Each leg of a walking toy is swung by a crank on its end of a common shaft. The leg turns about a hip 28 mm from the shaft and should swing 10 degrees each way, driven through a slot 5.3 mm wide and 6.3 mm deep, with a 0.4 mm chamfer round its near end. Distances along the shaft are from the end of its bearing. The 3 mm knurled shaft sticks out 5.5 mm, with a flat 0.5 mm deep; the flats at both ends face the same way, yet the two cranks must point opposite ways. The near end of the slot lies anywhere from 6.6 to 9.9 mm out. The shaft needs about half a millimetre of end play in all. Drive torque reaches 0.2 N·m, and a leg forced at the end of its swing loads the crank with 113 N, in line with its arm. We need 80,000 a year.

The swing fixes the throw: 28 × sin 10° is 4.9 mm, and I take 5. I mould the crank in nylon, which is tough and slides well in a slot.

The bore has a flat that faces square to the arm. Turned round for the other end of the shaft, the same part points the opposite way, so one mould makes both. The bore is 5.25 mm deep, and the crank is pressed on until the shaft meets its floor. That leaves 0.25 mm to the bearing at each end, the end play asked for.

The arm's face stands 6.35 mm out, 0.25 mm short of the slot at its nearest. The pin is 5 mm thick and 6.3 mm long, so it stays in the slot as the leg shifts. With the slot at its furthest, 113 N acts about 4.9 mm from the root: 113 × 4.9/12 = 46 MPa, about all that damp nylon bears. A 2 mm hole down the pin evens its wall and avoids sink marks.

The arm is bent harder than the pin. Were it 3 mm thick, the force would pass 6.4 mm from the middle of its thickness: 113 × 6.4/11.7 + 113/23 = 67 MPa, nearly half as much again as damp nylon bears. So I make it 4 mm thick, and the extra millimetre goes toward the bearing: 113 × 6.9/20.8 + 113/31 = 41 MPa. Nylon cracks from sharp corners, so the pin's root and the corner between arm and hub each have a 0.3 mm radius. The slot's chamfer clears the one at the pin. For the one at the hub, the arm is 7.8 mm wide, which leaves a ledge of 0.36 mm round the hub.

The model, in CadQuery:

```python
"""Crank. z = 0 is the end of the hub that faces the bearing, 0.25 out from the bearing's own end. It is pressed on to the floor of its bore, which leaves the shaft 0.5 of end play.
The flat faces square to the arm, so two alike cranks on the two ends point opposite ways."""

from math import radians, sqrt, tan
import cadquery as cq

PLY = 3
PLY_SCATTER = 0.2  # every stack takes sheet from 2.8 to 3.2
PLAY = 0.25  # beside a plate that moves
FRAME_IN = 13
TORSO_Y = 27
TORSO_OUT = TORSO_Y + PLY / 2
BUSH_Y = TORSO_OUT + PLY
LEG_IN_LEAST = BUSH_Y - 2 * PLY_SCATTER  # the leg's inner face at its nearest, in the thinnest sheet
CRANK_R = 5
SHAFT_D = 3
SHAFT_L = 53
SHAFT_FLAT = 0.5
PRESS = 0.06  # of steel in plastic
CRANK_PIN_D, CRANK_PIN_L, CRANK_WEB, CRANK_HUB = 5, 6.3, 4, 7.8
LINER_REACH = 3.5  # how far the slot stands inward from the leg, so that the crank pin stays in it when the leg lies askew
DRAFT = 1
LEAD_IN = 0.4
CORNER_R = 0.3  # at the roots of pin and hub, as nylon cracks from sharp corners; the slot's chamfer clears it
SPIGOT_Z = FRAME_IN + 2 * PLY
BEARING_Z = SPIGOT_Z + 2
CRANK_Y, CRANK_FACE = BEARING_Z + PLAY, LEG_IN_LEAST - LINER_REACH - PLAY


def level(z):
    return cq.Workplane("XY", origin=(0, 0, z))


def post(place, diameter, start, end, draft=DRAFT):
    """A round boss or hole that has its diameter at start and widens by the draft toward end."""
    length = abs(end - start)
    wide = diameter + 2 * length * tan(radians(draft))
    cone = cq.Solid.makeCone(
        diameter / 2, wide / 2, length, cq.Vector(*place, start), cq.Vector(0, 0, end - start)
    )
    return cq.Workplane(obj=cone)


def keyed_bore(start, end):
    """A press fit for the crank shaft, with the flat on +Y and a lead-in at start."""
    radius = (SHAFT_D - PRESS) / 2
    flat_y = radius - SHAFT_FLAT
    flat_x = sqrt(radius**2 - flat_y**2)
    bore = (
        level(start)
        .moveTo(-flat_x, flat_y)
        .threePointArc((0, -radius), (flat_x, flat_y))
        .close()
        .extrude(end - start)
    )
    return bore.union(post((0, 0), SHAFT_D - 2 * SHAFT_FLAT, start + 0.7, start, 45))


face = CRANK_FACE - CRANK_Y
hub = post((0, 0), CRANK_HUB - 0.8, 0, face - CRANK_WEB)  # leaves a ledge for the radius
arm = level(face - CRANK_WEB).center(CRANK_R / 2, 0).slot2D(CRANK_R + CRANK_HUB, CRANK_HUB).extrude(CRANK_WEB)
pin = level(face).center(CRANK_R, 0).circle(CRANK_PIN_D / 2).extrude(CRANK_PIN_L)

result = (
    hub.union(arm)
    .union(pin)
    .faces(">Z")
    .edges()
    .chamfer(LEAD_IN)
    # the roots of hub and pin, on the two faces of the arm
    .edges("%CIRCLE")
    .filter(
        lambda e: e.radius() < CRANK_HUB / 2 - 0.1
        and face - CRANK_WEB - 0.01 < e.Center().z < face + 0.01
    )
    .fillet(CORNER_R)
    .cut(post((CRANK_R, 0), 2, face, face + CRANK_PIN_L))
    .cut(keyed_bore(0, SHAFT_L / 2 - CRANK_Y))
)
```
